Design the head plate of a robot's column. It carries the shoulder reducer above and its motor flange below, in line within 0.03. Shoulder axis x = y = 0; column top z = 0; straight arm toward −x.

- Reducer on z = 18: pilot 124 × 6, case 145 across, sixteen M6 on 134, the first at 11.25° from +x.
- Motor flange on z = 0: spigot 112 × 8, six M4 on 124, the first at 30° from +x. Both pilots carry O-rings.
- Column: outline x −105 to 130, y ±85; M8 threads at (−38, ±76), (40, ±76), (120, ±76); 6 mm dowels at (0, ±77).
- A cable bracket hangs below on M5 screws at (84, ±30).
- The arm turns at z = 21. Its 19 mm steel stop pin, on the arm's middle line at radius 127 toward the elbow, reaches down to z = 6 and must be stopped at 133° either way. The pin yields from about 60 kN.
- The arm's zero mark lies at x = 0 on the −y side.

Tilt 850 N m in work and 1400 in a jam, torque 395. 1,500 a year.

Two seats that must agree within 0.03 belong in one piece and one set-up, so this is 6061-T6 plate, 18 mm thick, milled all over. The 124 seat is 6.5 deep from above, and the 112 seat runs up into it from below. Chamfers of 0.5 at their mouths let the O-rings in.

The M4 threads from below are 8.2 deep. Their drill holes are 9.6 deep at full width, and a 118° point adds 1.0: it stops 0.9 mm short of the reducer seat's floor.

Only 3 mm lies between plate and arm. The column screws therefore sit in edge notches 8 deep, with their heads flush.

On each flank a notch and a low spur form a radial face that the stop pin meets squarely at 133°. Inside their chamfers they meet over 11 mm of height, and the face backs about 13 mm of the pin's width. Even once bedded in, 60 kN presses with 60,000 / (13 × 11) = 420 MPa. That is well over the alloy's yield: a hard crash dents the face.

A 4 mm groove marks zero. The plate is tumbled and anodised.

CAD program (build123d, mm):

```python
"""Top plate. Heights count from the robot's mounting face: the column's top, z = 0 in the brief, is at z = 357 here."""

import math
from collections import namedtuple
from build123d import *

UP = (0, 0, 1)
DOWN = (0, 0, -1)
CENTRE = [(0, 0)]
PITCH = {3: 0.5, 4: 0.7, 5: 0.8, 6: 1.0, 8: 1.25, 16: 1.5}  # ISO 261 coarse; M16 is fine
TAP_DRILL = {3: 2.5, 4: 3.3, 5: 4.2, 6: 5.0, 8: 6.8, 16: 14.5}
CLEAR = {3: 3.4, 4: 4.5, 5: 5.5, 6: 6.6, 8: 9.0}  # ISO 273 medium
LEAD_IN, EDGE_BREAK = 0.5, 0.4  # chamfers at the mouths of fits, and on cut edges that a hand meets
DOWEL_D = 6
MARK_W = 4  # the zero marks: a groove in the plate and one in the arm, in line when the arm points toward -x


def ring(d, count, start=0, centre=(0, 0)):
    """Points on a bolt circle."""
    turns = [math.radians(start + 360 * k / count) for k in range(count)]
    return [(centre[0] + d / 2 * math.cos(a), centre[1] + d / 2 * math.sin(a)) for a in turns]


def pair(*points):
    """Each point and its twin across the middle plane."""
    return [(x, side * y) for x, y in points for side in (1, -1)]


def level(z, out=UP):
    return Plane((0, 0, z), x_dir=(1, 0, 0), z_dir=out)


Holes = namedtuple("Holes", "kind d depth face at")
J1_RANGE = 132
CASE_PILOT_D = 124
CASE_PILOT = 6
CASE_SCREWS = ring(134, 16, 11.25)
MOUNT_SCREWS = ring(124, 6, 30)
MOUNT_SPIGOT_D = 112
POST_D = 19
POST_PLAY = 0.1
J1_POST_R = 127
J1_STOP = J1_RANGE + 1


def on_stop_face(out):
    """A place on the plate's radial face that the arm's stop pin runs into, out from where they touch."""
    point = Vector(J1_POST_R + out, (POST_PLAY - POST_D) / 2).rotate(Axis.Z, 180 - J1_STOP)
    return point.X, point.Y


PED_FRONT, PED_BACK, PED_HALF, PED_Z, TOP_Z = -105, 130, 85, 357, 375
PED_CHEEK, PED_BROW = (-62, PED_HALF), (-98, 45)
PED_SCREWS = pair((-38, 76), (40, 76), (120, 76))
PED_DOWELS = pair((0, 77))
NOTCH_W, NOTCH_H = 15, 8
STOP_FACE = [(75, PED_HALF), (*on_stop_face(-7.5), 11), on_stop_face(4), (99, on_stop_face(4)[1]), (109, PED_HALF, 11)]  # notch and spur
TOP_MARK = [(0, -77, TOP_Z - 2), (0, -90, TOP_Z - 2)]
TIE_SCREWS = pair((84, 30))
TOP_HOLES = [Holes("seat", MOUNT_SPIGOT_D, TOP_Z - PED_Z + 2, level(PED_Z, DOWN), CENTRE),
             Holes("seat", CASE_PILOT_D, CASE_PILOT + 0.5, level(TOP_Z), CENTRE),
             Holes("tap", 6, 12, level(TOP_Z), CASE_SCREWS),
             Holes("tap", 4, 8.2, level(PED_Z, DOWN), MOUNT_SCREWS),
             Holes("drill", CLEAR[8], TOP_Z - PED_Z, level(PED_Z, DOWN), PED_SCREWS),
             Holes("ream", DOWEL_D, 9, level(PED_Z, DOWN), PED_DOWELS),
             Holes("tap", 5, 11, level(PED_Z, DOWN), TIE_SCREWS)]
ADD = Mode.ADD
CUT = Mode.SUBTRACT
STANDING = (Align.CENTER, Align.CENTER, Align.MIN)


def slot(start, end, width):
    with BuildSketch() as sketch:
        SlotCenterPoint(((start[0] + end[0]) / 2, (start[1] + end[1]) / 2), end, width)
    return sketch.sketch


def prism(sketch, start, end, mode=ADD, plane=Plane.XY):
    return extrude(plane.offset(start) * sketch, amount=end - start, dir=plane.z_dir, mode=mode)


def rod(d, start, end, at=CENTRE, mode=ADD, plane=Plane.XY, end_d=None):
    with Locations(*(plane.location * Pos(x, y, start) for x, y in at)):
        if end_d:
            Cone(d / 2, end_d / 2, end - start, align=STANDING, mode=mode)
        else:
            Cylinder(d / 2, end - start, align=STANDING, mode=mode)


def cut_holes(groups):
    for kind, d, depth, face, at in groups:
        rod(d, -depth, 0, at, CUT, face)
        if kind == "tap":
            rod(TAP_DRILL[d], -depth - 2 * PITCH[d], -depth, at, CUT, face)
        if kind == "ream":
            rod(d - 0.2, -depth - 1, -depth, at, CUT, face)
        if kind.startswith(("seat", "ream")):
            rod(d, -LEAD_IN, 0, at, CUT, face, d + 2 * LEAD_IN)
        if kind == "mouth":
            rod(d, -depth, 0, at, CUT, face, d + 2 * depth)


def cut_mark(ends, out):
    """A zero mark between the ends of its floor, open toward out."""
    prism(slot(*(p[:2] for p in ends), MARK_W), *sorted((ends[0][2], ends[0][2] + MARK_W * out[2])), CUT)


def pedestal_outline(inset=0, back=PED_BACK, flank=()):
    half, (cheek_x, _), (brow_x, brow_y) = PED_HALF - inset, PED_CHEEK, PED_BROW
    side = [(back, half), *(p[:2] for p in flank[::-1]), (cheek_x + 0.45 * inset, half), (brow_x + 0.9 * inset, brow_y - 0.5 * inset)]
    with BuildSketch() as sketch:
        with BuildLine():
            Polyline(*[(x, -y) for x, y in side[::-1]], *side)
            ThreePointArc(side[-1], (PED_FRONT + inset, 0), (side[-1][0], -side[-1][1]))
        make_face()
        fillet([v for v in sketch.vertices() if not 0 < v.X < back - 1], 4)
        for x, y, radius in (p for p in flank if len(p) == 3):
            fillet([sketch.vertices().sort_by_distance((*corner, 0))[0] for corner in pair((x, y))], radius)
    return sketch.sketch


def screw_notches(width=NOTCH_W):
    return [slot((x, y), (x, 1.3 * y), width) for x, y in PED_SCREWS]


with BuildPart() as plate:
    prism(pedestal_outline(flank=STOP_FACE), PED_Z, TOP_Z)
    chamfer(plate.edges().filter_by(Plane.XY), EDGE_BREAK)
    for notch, mouth in zip(screw_notches(), screw_notches(NOTCH_W + 2 * EDGE_BREAK)):
        prism(notch, TOP_Z - NOTCH_H, TOP_Z, CUT)
        extrude(level(TOP_Z) * mouth, -EDGE_BREAK, taper=45, mode=CUT)
    cut_mark(TOP_MARK, UP)
    cut_holes(TOP_HOLES)

result = plate.part
```
